- Floor of a 1 kg quadcopter's fuselage. Positions in mm from its middle, y to the rear.
- M3 posts stand on it at (±35, ±68.5), (±35, ±100.5), (±30, 0) and (±26, ±118.5). Two one-piece cross arms lie beneath, also held by M3 at (±10, ±84.5).
- Open circuit boards stand 5 mm above it, on M3 screws in a 30.5 square about the middle.
- M2 screws from below hold a camera bracket at (±15, -118, -112.5 and -107) and the wall at (±24.5, -19) and (±13.5, 114.5 and 120). A bulkhead of the wall stands on the floor from y 23 to 25.
- Sensors look down through x -19 to 14, y -51 to -27.
- A range finder hangs below at (0, 62), on M2 at x ±8. Its 6 × 4 socket points up and needs 3.5 for a plug ahead.
- Accessories below: M2 in a 30.5 square about y = 41, and a 20 mm strap.
- Payload: 150 g at (±30, 0). Every gram costs flight time.
- 200 a year.

The plate joins many things but is bent little, because the one-piece arms beneath take the landings. That allows phenolic laminate, 3 mm thick. It insulates under the open boards and weighs about 70 g, where aluminium would weigh 140.

It is routed from sheet with a 2 mm cutter, underside up, so the countersinks for the controller, bracket and wall screws come in the same set-up. An M3 countersink is 1.75 deep and leaves 1.25 of laminate.

The outline is 261 × 69, widened to 79 round the outer posts at the arms. A 40 × 31 opening clears the downward sensors. The range finder's hole is 7.5 × 9.5, long enough for the plug. Holes of 4.2 and 3.7 take broaching nuts for the arms' middle screws and the range finder, since no post stands there. Two slots 38 apart take the strap. There are also a narrow cross slot, an 8 mm hole and two spare 2.2 holes.

The front two accessory holes, at (±15.25, 25.75), lie partly under the wall's bulkhead: an M2 head or nut on the floor, 4 wide, reaches 1.25 into it. The square's place is given, so the wall's designer is asked for a notch 6 wide and 3 high, right through the bulkhead, over each of these holes. Without the notches these two can't be used.

CAD program (FreeCAD, mm):

```python
"""Bottom plate."""

import FreeCAD as App
import Part
from FreeCAD import Vector

PLATE_T = 3
M2_CLEAR = 2.2
M3_CLEAR = 3.3
M2_SINK, M3_SINK = 4.5, 6.8  # countersinks for ISO 10642
INSIDE_R = 1.6  # inside corners of cut sheets
BODY_HALF_L, BODY_HALF_W, CORNER = 130.5, 34.5, 4.5
SHOULDER, SHOULDER_FROM, SHOULDER_TO = 5, 65.5, 103.5  # it widens over each arm
END_SCREW_X, END_SCREW_Y = 26, 118.5
ARM_Y, ARM_SCREW_X, ARM_SCREW_DY, ARM_NUT_X = 84.5, 35, 16, 10
MID_SCREW_X = 30
STACK = 30.5  # standard square of flight controllers, M3
SPARE_STACK_Y = 41
NOSE_SCREW_X, NOSE_SCREW_Y, SMALL_PITCH = 15, -118, 5.5
TAIL_SCREW_X, TAIL_SCREW_Y = 13.5, 120
WEB_SCREW_X, WEB_SCREW_Y = 24.5, 19
BELLY_W, BELLY_L, BELLY_Y = 40, 31, -37.5
STRAP_X, STRAP_L, STRAP_W = 19, 23, 3  # slots for a 20 mm strap
RIBBON_Y, RIBBON_L, RIBBON_W = -60, 23, 2.2
LEAD_HOLE_Y, LEAD_HOLE_D = 23, 8
RANGER_Y, RANGER_SCREW_X = 62, 8
RANGER_PLUG_ROOM = 3.5  # ahead of the range finder's socket, for a four-way JST SH plug and the bend of its lead
M2_BROACH, M3_BROACH = 3.7, 4.2  # holes for broaching nuts of type KF2


def pair(x, y):
    return [(-x, y), (x, y)]


def four(x, y, about=0):
    return pair(x, about - y) + pair(x, about + y)


END_SCREWS = four(END_SCREW_X, END_SCREW_Y)
ARM_SCREWS = four(ARM_SCREW_X, ARM_SCREW_DY, -ARM_Y) + four(ARM_SCREW_X, ARM_SCREW_DY, ARM_Y)
MID_SCREWS = pair(MID_SCREW_X, 0)
ARM_NUTS = four(ARM_NUT_X, ARM_Y)
STACK_SCREWS = four(STACK / 2, STACK / 2)
NOSE_SCREWS = [p for k in range(3) for p in pair(NOSE_SCREW_X, NOSE_SCREW_Y + k * SMALL_PITCH)]
HOUSING_SCREWS = pair(WEB_SCREW_X, -WEB_SCREW_Y) + pair(TAIL_SCREW_X, TAIL_SCREW_Y) + pair(TAIL_SCREW_X, TAIL_SCREW_Y - SMALL_PITCH)
RANGER_SCREWS = pair(RANGER_SCREW_X, RANGER_Y)


def mirrored(half):
    """A closed outline from its right half, which runs toward +y."""
    return half + [(-x, y) for x, y in reversed(half)]


def body_outline():
    """The fuselage in plan."""
    w, wide, l = BODY_HALF_W, BODY_HALF_W + SHOULDER, BODY_HALF_L
    rear = [(w, SHOULDER_FROM - SHOULDER), (wide, SHOULDER_FROM), (wide, SHOULDER_TO), (w, SHOULDER_TO + SHOULDER),
            (w, l - CORNER), (w - CORNER, l)]
    front = [(x, -y) for x, y in reversed(rear)]
    return mirrored(front + rear)


def round_corners(solid, r):
    """Fillet the upright edges."""
    return solid.makeFillet(r, [e for e in solid.Edges if e.BoundBox.ZLength > PLATE_T / 2])


def rounded_box(x, y, width, length, r):
    """A block as thick as the plate, centred on x, y."""
    return round_corners(Part.makeBox(width, length, PLATE_T, Vector(x - width / 2, y - length / 2, 0)), r)


def slot(x, y, length, width, angle=0):
    """A round-ended block as thick as the plate, centred on x, y."""
    r = width / 2
    c = length / 2 - r
    wire = Part.Wire([
        Part.LineSegment(Vector(-c, -r, 0), Vector(c, -r, 0)).toShape(),
        Part.Arc(Vector(c, -r, 0), Vector(c + r, 0, 0), Vector(c, r, 0)).toShape(),
        Part.LineSegment(Vector(c, r, 0), Vector(-c, r, 0)).toShape(),
        Part.Arc(Vector(-c, r, 0), Vector(-c - r, 0, 0), Vector(-c, -r, 0)).toShape(),
    ])
    solid = Part.Face(wire).extrude(Vector(0, 0, PLATE_T))
    solid.Placement = App.Placement(Vector(x, y, 0), App.Rotation(Vector(0, 0, 1), angle))
    return solid


def holes(points, d):
    """Upright cylinders through the plate."""
    return [Part.makeCylinder(d / 2, PLATE_T, Vector(x, y, 0)) for x, y in points]


def sinks(points, d, sink_d):
    """90 degree countersinks in the underside."""
    return [Part.makeCone(sink_d / 2, d / 2, (sink_d - d) / 2, Vector(x, y, 0)) for x, y in points]


outline = [Vector(x, y, 0) for x, y in body_outline()]
plate = Part.Face(Part.makePolygon(outline + outline[:1])).extrude(Vector(0, 0, PLATE_T))
plate = round_corners(plate, INSIDE_R)

cuts = [rounded_box(0, BELLY_Y, BELLY_W, BELLY_L, 4.5)]
cuts.append(slot(0, RIBBON_Y, RIBBON_L, RIBBON_W))
cuts += [slot(x, y, STRAP_L, STRAP_W, 90) for x, y in pair(STRAP_X, SPARE_STACK_Y)]
cuts.append(rounded_box(0, RANGER_Y - RANGER_PLUG_ROOM / 2, 7.5, 6 + RANGER_PLUG_ROOM, INSIDE_R))  # for the range finder's socket and plug
cuts += holes([(0, LEAD_HOLE_Y)], LEAD_HOLE_D)
cuts += holes(END_SCREWS + ARM_SCREWS + MID_SCREWS, M3_CLEAR)
cuts += holes(four(STACK / 2, STACK / 2, SPARE_STACK_Y), M2_CLEAR)
cuts += holes(pair(WEB_SCREW_X, WEB_SCREW_Y), M2_CLEAR)
cuts += holes(RANGER_SCREWS, M2_BROACH)
cuts += holes(ARM_NUTS, M3_BROACH)
cuts += holes(STACK_SCREWS, M3_CLEAR)
cuts += holes(NOSE_SCREWS + HOUSING_SCREWS, M2_CLEAR)
plate = plate.cut(cuts)
plate = plate.cut(sinks(STACK_SCREWS, M3_CLEAR, M3_SINK) + sinks(NOSE_SCREWS + HOUSING_SCREWS, M2_CLEAR, M2_SINK))

result = plate.removeSplitter()
Part.show(result)
```
